A spindle reducer of 23:1 works with two identical discs, 800 a year, each of which is carried round by an eccentric at 1440 rpm, rolls inside a ring of fixed pins and passes on half of the 750 N m output. Measured from the reducer's axis, 24 pins of 12 mm stand on a circle of 180, and eight output pins with loose sleeves of 22 mm on a circle of 118; the eccentric's throw is 2.5 mm, and at its high point one ring pin and one output pin lie in line with it. Rollers that run directly in the disc form a circle of 75 mm, the two discs share 43 mm of length with a 5.8 mm spacer, and all of it runs in an oil bath.

The disc has to roll on the ring pins, carry bearing rollers and push the output sleeves, so three sets of surfaces must be hard and true to each other. Nitriding steel 31CrMoV9 gets its hard skin without quenching and hardly distorts, which protects the milled profile.

- **Profile:** 23 lobes, one fewer than the pins, give 23:1. The curve is the path of a pin as the disc sees it, set back by the pin's radius and 0.06 mm for play and oil. One valley lies in line with an output hole.
- **Bore:** 75 mm, and itself the rollers' outer race.
- **Output holes:** eight of 27.1 mm, which is the sleeve's 22, twice the throw and 0.1 of play. About 8 mm of steel is left between them and the bore, and 9 to the valleys.
- **Thickness:** 18 mm. Two discs and the spacer then leave 1.2 mm of end play.
- **Oil:** four holes of 6.6 between the output holes let it pass through.

The model, in CadQuery:

```python
"""Cycloid disc."""

from math import cos, radians, sin
import cadquery as cq

PINS, PIN_D, PIN_CIRCLE, THROW, DISC_W = 24, 12, 180, 2.5, 18
RATIO = PINS - 1
DRIVE_PINS = 8
DRIVE_SLEEVE_D = 22
DRIVE_CIRCLE = 118


def polar(r, angle):
    return (r * cos(radians(angle)), r * sin(radians(angle)))


DISC_BORE = 75


def cycloid_point(angle):
    """The path of a ring pin as the disc sees it, less the pin's radius and the play."""
    path = cq.Vector(polar(PIN_CIRCLE / 2, angle)) - cq.Vector(polar(THROW, PINS * angle))
    normal = cq.Vector(polar(PIN_CIRCLE / 2, angle)) - cq.Vector(polar(THROW * PINS, PINS * angle))
    point = path - normal.normalized() * (PIN_D / 2 + 0.06)
    return (point.x, point.y)


def make_cycloid_disc():
    """Each lobe is six arcs through points of the cycloid. The origin is the disc's own centre, 2.5 mm off the reducer's axis."""
    parts = (-0.07, 0.07, 0.14, 0.3, 0.7, 0.86, 0.93)
    profile = cq.Workplane("XY").moveTo(*cycloid_point(360 * parts[0] / RATIO))
    for lobe in range(RATIO):
        for a, b in zip(parts, parts[1:]):
            middle, end = (cycloid_point(360 * (lobe + t) / RATIO) for t in ((a + b) / 2, b))
            profile = profile.threePointArc(middle, end)
    return (
        profile.close()
        .extrude(DISC_W)
        .faces(">Z")
        .workplane(origin=(0, 0, 0))
        .hole(DISC_BORE)  # outer race of the eccentric bearing
        .polarArray(DRIVE_CIRCLE / 2, 0, 360, DRIVE_PINS)
        .hole(DRIVE_SLEEVE_D + 2 * THROW + 0.1)
        .polarArray(140 / 2, 180 / DRIVE_PINS, 360, 4)
        .hole(6.6)
    )


result = make_cycloid_disc()
```
